Three identical sections, end to end on a shaft ground to 30.03 mm for a press fit, carry the magnets of an eight-pole servo rotor; that makes 15,000 a year. Each is 25.4 mm long and holds eight flat-backed magnets 16.4 mm wide, whose backs lie 22.5 mm from the axis and whose outer faces form a 52 mm cylinder under a band. The shaft has one straight key, 4 mm wide, with its top 16.5 mm from the axis. To cancel cogging, the poles of each section must stand 5° on from those of the last. A section passes on 6.8 N m at peak, turns at 4,000 rpm, and should add as little inertia as it can.

One straight key and a 5° step would normally mean three different parts. Instead each section has three keyways, one in the middle and one 130° to either side. Three pole pitches are 135°, so going on by the next keyway shifts the poles by 5°, and one part serves all three places. Three is odd, though, so north and south change places as well: counted from the keyways, the middle section's magnets must be glued on with the opposite polarity to those of the outer two, so that like poles follow each other along the shaft.

Flats and keyways come straight from the sintering tool. The bore is finished to 30 mm with a 0.8 mm lead-in, and the holes under the poles are drilled. The press fit carries the torque and the key only sets the angle, so the keyways reach 16.8 mm, clear of the key's top.

Eight flats, 45 mm across, seat the magnets. Ribs 1 mm high between them place each magnet sideways while the glue sets, and stay under the band. A 4 mm hole under each pole, 18.8 mm out, takes away mass where little flux runs.

The model, in build123d:

```python
"""Rotor core."""

import math
from build123d import *

DRAFT = 2
CORE_SEAT_D = 30
SLIP_FIT = 0.02
STACK_L = 76.2
POLES, SECTIONS, SKEW = 8, 3, 5
SECTION_L = STACK_L / SECTIONS
CORE_AF = 45
MAGNET_W = 16.4
CORE_RIB_H, CORE_HOLES = 1, (18.8, 4)            # radius and diameter of a hole under each pole, where little flux runs, for a low inertia
CORE_KEY = (4, 4, 70)
CORE_KEYWAY_TO = 16.8
POLE_ANGLES = [360 / POLES * (k + 0.5) for k in range(POLES)]
CORE_KEYWAYS = [(k - 1) * (3 * 360 / POLES - SKEW) for k in range(SECTIONS)]      # each section goes on by another of its keyways


def tan(degrees):
    return math.tan(math.radians(degrees))


def outline(corners):
    """A face through corners (x, y) or (x, y, radius)."""
    with BuildSketch(mode=Mode.PRIVATE) as face:
        with BuildLine():
            ends = []
            for before, corner, after in zip([corners[-1], *corners], corners, [*corners[1:], corners[0]]):
                at, radius = Vector(corner[:2]), corner[2] if len(corner) > 2 else 0
                back, on = (Vector(before[:2]) - at).normalized(), (Vector(after[:2]) - at).normalized()
                half = math.acos(back.dot(on)) / 2
                ends.append((at + back * (radius / math.tan(half)), at + on * (radius / math.tan(half))))
                if radius:
                    ThreePointArc(ends[-1][0], at + (back + on).normalized() * (radius / math.sin(half) - radius), ends[-1][1])
            for (_, start), (end, _) in zip(ends, [*ends[1:], ends[0]]):
                Line(start, end)
        make_face()
    face = face.sketch.face()
    return face if face.normal_at().Z > 0 else -face


def turned(corners, mode=Mode.ADD):
    """Revolves corners (r, z) or (r, z, radius) about Z."""
    return revolve(Plane.XZ * outline(corners), Axis.Z, mode=mode)


def core_corners():
    """Eight flats for the magnets, with a rib between each two; one rib lies on +X."""
    flat, half = CORE_AF / 2, MAGNET_W / 2 + 0.15
    top = half + CORE_RIB_H * tan(180 / POLES + DRAFT)
    facet = [(flat + CORE_RIB_H, -top), (flat, -half), (flat, half), (flat + CORE_RIB_H, top)]
    return [tuple(Vector(corner).rotate(Axis.Z, a))[:2] for a in POLE_ANGLES for corner in facet]


def keyed_bore_sketch(d, key_w, to, angles=(0,)):
    with BuildSketch(mode=Mode.PRIVATE) as sketch:
        Circle(d / 2)
        with Locations(*(Location((0, 0, 0), (0, 0, a)) for a in angles)):
            RectangleRounded(to, key_w + SLIP_FIT, 0.3, align=(Align.MIN, Align.CENTER))
    return sketch.sketch


def core_bore_sketch(stock=0):
    return keyed_bore_sketch(CORE_SEAT_D - 2 * stock, CORE_KEY[0], CORE_KEYWAY_TO, CORE_KEYWAYS)


bore = CORE_SEAT_D / 2
with BuildPart() as core:
    extrude(outline(core_corners()), SECTION_L)
    extrude(core_bore_sketch(), SECTION_L, mode=Mode.SUBTRACT)
    turned([(0, 0), (bore + 0.8, 0), (0, bore + 0.8)], Mode.SUBTRACT)
    with PolarLocations(CORE_HOLES[0], POLES, POLE_ANGLES[0]):
        Hole(CORE_HOLES[1] / 2, SECTION_L)

result = core.part
```
